- On the back of a load port's door, a sliding bar turns two lid keys. This part lifts the bar's guide rail off the door, so that the bar runs at the height of the keys' rollers.
- Datum: the door plate's back face, at the middle of the rail's line.
- Rail: 12 wide and 145 long, with six M3 screw holes at 25 pitch, centred. The door plate has M3 threads 8.5 deep on the same places.
- Rail and guide block together are 13 high. The bar lies on the guide blocks, and its near face must be 27 from the door plate.
- Load: if a lid jams, the cylinder pushes with 362 N, 54 to one side of the rail, and a key's roller holds the bar up to 4 on the other side. Two guide blocks 60 apart then press the rail sideways, in opposite directions, with 362 · 58 / 60 = 350 N each.
- Clean air at 20 to 25 °C; 200 pieces a year.

The height follows from the stack: 27 mm to the bar, less 13 mm for rail and guide block, leaves 14 mm.

I make it one solid bar of 6061 as long as the rail, 145 mm, rather than a spacer at each screw. The guide blocks travel, and the sideways 350 N travels with them, so the rail needs support between its screws as well as at them.

The bar is 16 mm wide against the rail's 12. A sideways push on the rail tries to tip the stack about one edge of the riser, and the screws resist from the middle line. With 16 mm they work on a lever of 8 mm instead of 6.

Six plain 3.4 mm holes let the rail's own screws pass through into the door plate, so the riser needs no screws of its own. It is milled and anodised.

CAD program (build123d, mm):

```python
"""Latch riser."""

from collections import namedtuple
from build123d import *

CLEARANCE = {2.5: 2.9, 3: 3.4, 4: 4.5, 5: 5.5, 6: 6.6, 8: 9}
CAP_HEAD = {2.5: 4.5, 3: 5.5, 4: 7, 5: 8.5, 6: 10}


def grid(us, vs):
    return [(u, v) for u in us for v in vs]


def row(middle, pitch, count):
    return [middle + pitch * (k - (count - 1) / 2) for k in range(count)]


Guide = namedtuple("Guide", "rail_w rail_h pitch screw bore width length height holes_across holes_along")
GUIDE = {15: Guide(15, 15, 60, 4, 5.3, 34, 57, 28, 26, 26), 12: Guide(12, 8, 25, 3, 4.5, 27, 35, 13, 20, 15)}
SMALL_RAIL = 145
RISER_T = 14
CUT = Mode.SUBTRACT
FROM_FOOT = (Align.CENTER, Align.CENTER, Align.MIN)
WAY = {"+x": (1, 0, 0), "-x": (-1, 0, 0), "+y": (0, 1, 0), "-y": (0, -1, 0), "+z": (0, 0, 1), "-z": (0, 0, -1)}


def on_z(z, points):
    return [(u, v, z) for u, v in points]


def seat(point, way="+z", x=None):
    """A place whose z points along way."""
    z = Vector(WAY.get(way, way))
    return Plane(point, WAY.get(x, x) or ((0, 1, 0) if abs(z.X) > 0.01 else (1, 0, 0)), z).location


def seats(points, way="+z", x=None):
    return [seat(p, way, x) for p in points]


def rod(d, points, way, length, mode=Mode.ADD):
    with Locations(*[Plane(p, z_dir=WAY.get(way, way)) for p in points]):
        Cylinder(d / 2, length, align=FROM_FOOT, mode=mode)


def drill(d, points, way, depth):
    rod(d, points, way, depth, CUT)


def clear(m, points, way, depth, bore=0, sunk=False):
    """Clearance holes for M screws: plain, counterbored so deep, or countersunk."""
    drill(CLEARANCE[m], points, way, depth)
    if bore:
        drill(CAP_HEAD[m] + 1, points, way, bore)
    if sunk:
        with Locations(*seats(points, way)):
            Cone(1.12 * m, m / 2, 0.62 * m, align=FROM_FOOT, mode=CUT)


def rail_holes(size, length, middle=0):
    pitch = GUIDE[size].pitch
    return row(middle, pitch, int(length // pitch) + 1)


width = 16
with BuildPart() as p:
    Box(width, SMALL_RAIL, RISER_T, align=FROM_FOOT)
    clear(3, on_z(0, grid([0], rail_holes(12, SMALL_RAIL))), "+z", RISER_T)

result = p.part
```
